- Coloured marker by which users tell their dispensers apart. It must change without tools and not fall out in use.
- It lies in a groove on the handle's back. Datum: the groove's closed lower end, on its floor.
- The groove is 17 mm long and undercut: 10 mm wide up to 0.2 mm above the floor, narrowing to 8.8 mm at 0.75 mm. The handle's surface is about 1.2 mm above the floor at the datum, rising to about 1.4 mm at the groove's top.
- Above, the groove opens into a channel 13 mm wide with the same floor. There a dimple, 4.6 mm wide and 0.3 mm deep, lies 17.2 to 18.4 mm from the datum.
- A knob rests in the channel from 22 mm up. Raised, it leaves room to slide the tag out.
- Wiped with 70% ethanol. 10,000 a year.

An undercut groove that is open at the top asks for a tag that slides in from above, with something to stop it sliding back. I give only the lower 9.5 mm a dovetail, 9.8 mm wide at the floor. The upper half is 8.6 mm wide, so it passes between the groove's lips and can spring outward.

Under its end a bump 0.3 mm high clicks into the dimple. Lifting the end by 0.3 mm over about 8 mm strains the 1 mm plate by some 0.7%, which polypropylene stands many times. It also takes colour well and resists ethanol.

The tag is 19 mm long and ends 3 mm short of the resting knob. Its head widens to 11 mm in the channel, and a raised edge there gives a fingernail hold. At 1.3 mm thick it lies just under the handle's surface, except at its lower edge, which stands about 0.1 mm proud. The mould parts at the foot of the dovetail.

The model, in FreeCAD:

```python
"""Colour tag. X points up the handle and Z out of it; the origin is on the groove's floor, 9.5 mm above the datum."""

import FreeCAD as App
import Part
from FreeCAD import Vector

TAG_L = 19
TAG_HEAD = 2
DOVETAIL, TAG_BUMP = [(4.9, 0), (4.9, 0.2), (4.3, 0.75)], [(7.7, 0), (8.2, -0.3), (8.4, -0.3), (8.9, 0)]


def outline(points):
    """A flat face from its corners."""
    return Part.Face(Part.makePolygon(points + points[:1]))


def prism(points, reach):
    """An outline drawn out to both sides of its plane."""
    return outline(points).translated(reach * -1).extrude(reach * 2)


def whole(half):
    """An outline from the corners on one side of its first axis."""
    return half + [(u, -v) for u, v in half[::-1]]


end, half = TAG_L / 2, DOVETAIL[-1][0]
corners = whole([(-end, -half), (end - TAG_HEAD, -half), (end, -5.5)])
tag = outline([Vector(x, y, 0) for x, y in corners]).extrude(Vector(0, 0, 1.3))
tag = tag.cut(Part.makeBox(TAG_L - 4.5, 12, 1, Vector(1.5 - end, -6, 1)))

# dovetailed over its lower half; the upper half springs, and clicks into the channel's floor
profile = DOVETAIL + [(-y, z) for y, z in DOVETAIL[::-1]]
dovetail = prism([Vector(-end / 2, y, z) for y, z in profile], Vector(end / 2, 0, 0))
bump = prism([Vector(x, 0, z) for x, z in TAG_BUMP], Vector(0, 2, 0))

result = tag.fuse([dovetail, bump]).removeSplitter()
Part.show(result)
```
